At the tip of a drone's arm, a tube of 38 mm outside diameter, this piece carries a box-shaped mount with two motors. Taking its motor-side face on the tube's axis as datum, the motor axis is 51 mm outboard, the tube's end 9 mm inboard, and a 4 mm pin crosses the tube vertically at 37 mm. The mount's horizontal plates lie 23.5 mm above and below the axis, each with two M3 screws 21 mm to either side; its upright plates lie 27.5 mm to either side, with one M3 screw each at axis height. All these screws sit 5 mm inboard. Thrust reaches 172 N, the motor axis may tilt by 0.25° at most, and leads with 16 × 8 mm plugs must pass through. The need is 120 a year.

Tilt decides the length. The tube is bonded in a 38.2 mm bore, and 0.2 mm of play over 56 mm of depth allows 0.2°. The cross pin sets the rotation about the arm and backs up the adhesive.

I mill flange and sleeve in one piece of 6061-T6, so no further joint lies between tube and mount. The flange is 55 × 47 mm, to meet all four plates, and 10 mm thick, so that M3 threads fit in the middle of its edges. Those for the horizontal plates are 9 mm deep, the side ones 5.5 mm.

The sleeve has an outside diameter of 43 mm, which leaves a 2.4 mm wall. At the pin holes 172 N × 88 mm gives about 6 MPa, so the wall is set by stiffness and machining, not strength. A 31 mm bore runs on through the flange for the leads, and its shoulder stops the tube.

The part in build123d (millimetres):

```python
"""Arm socket. The motor-side face lies on z = 0; z runs inboard along the tube's axis, and y is vertical on the drone."""

from build123d import *

PITCH = {3: 0.5, 4: 0.7, 5: 0.8, 6: 1, 8: 1.25}
GLUE_GAP = 0.2  # on the diameter of every bonded tube socket
LEAD_IN = 0.5
ARM_D = 38
TIP_PIN = 28
ARM_PIN_D = 4
MOUNT_W = 55
MOUNT_H = 47
FLANGE_T = 10
SLEEVE_D = 43
SLEEVE_L = 55
SOCKET_DEPTH = 56
CABLE_BORE = 31
DECK_SCREW_Y, DECK_THREAD, SIDE_THREAD = 21, 9, 5.5
X, Y, Z = Vector(1, 0, 0), Vector(0, 1, 0), Vector(0, 0, 1)
UP, DOWN = (Align.CENTER, Align.CENTER, Align.MIN), (Align.CENTER, Align.CENTER, Align.MAX)
SIDES = (-1, 1)


def frame(origin, z=Z, x=None):
    """A place whose z and x axes point as given."""
    return Plane(origin=origin, z_dir=z, x_dir=x).location


def bore(places, d, depth):
    """Holes that go down from each place."""
    with Locations(*places):
        Cylinder(d / 2, depth, align=DOWN, mode=Mode.SUBTRACT)


def tapped(threads, d):
    """Blind threads (place, depth), drilled three pitches deeper."""
    for place, depth in threads:
        bore([place], d, depth)
        bore([place], d - PITCH[d], depth + 3 * PITCH[d])


SOCKET_PIN = frame((0, SLEEVE_D / 2, FLANGE_T + SLEEVE_L - SOCKET_DEPTH + TIP_PIN), Y)


def wall_threads(thickness):
    """The six threads in the edges of a mount's end wall, which stands on z = 0."""
    return [(frame((x, side * MOUNT_H / 2, thickness / 2), Y * side), DECK_THREAD) for side in SIDES for x in (-DECK_SCREW_Y, DECK_SCREW_Y)] + \
           [(frame((side * MOUNT_W / 2, 0, thickness / 2), X * side), SIDE_THREAD) for side in SIDES]


top = FLANGE_T + SLEEVE_L
with BuildPart() as part:
    Box(MOUNT_W, MOUNT_H, FLANGE_T, align=UP)
    Cylinder(SLEEVE_D / 2, top, align=UP)
    bore([Z * top], ARM_D + GLUE_GAP, SOCKET_DEPTH)
    chamfer(part.faces().sort_by(Axis.Z)[-1].edges(), LEAD_IN)
    bore([Z * top], CABLE_BORE, top)
    bore([SOCKET_PIN], ARM_PIN_D, SLEEVE_D)
    tapped(wall_threads(FLANGE_T), 3)

result = part.part
```
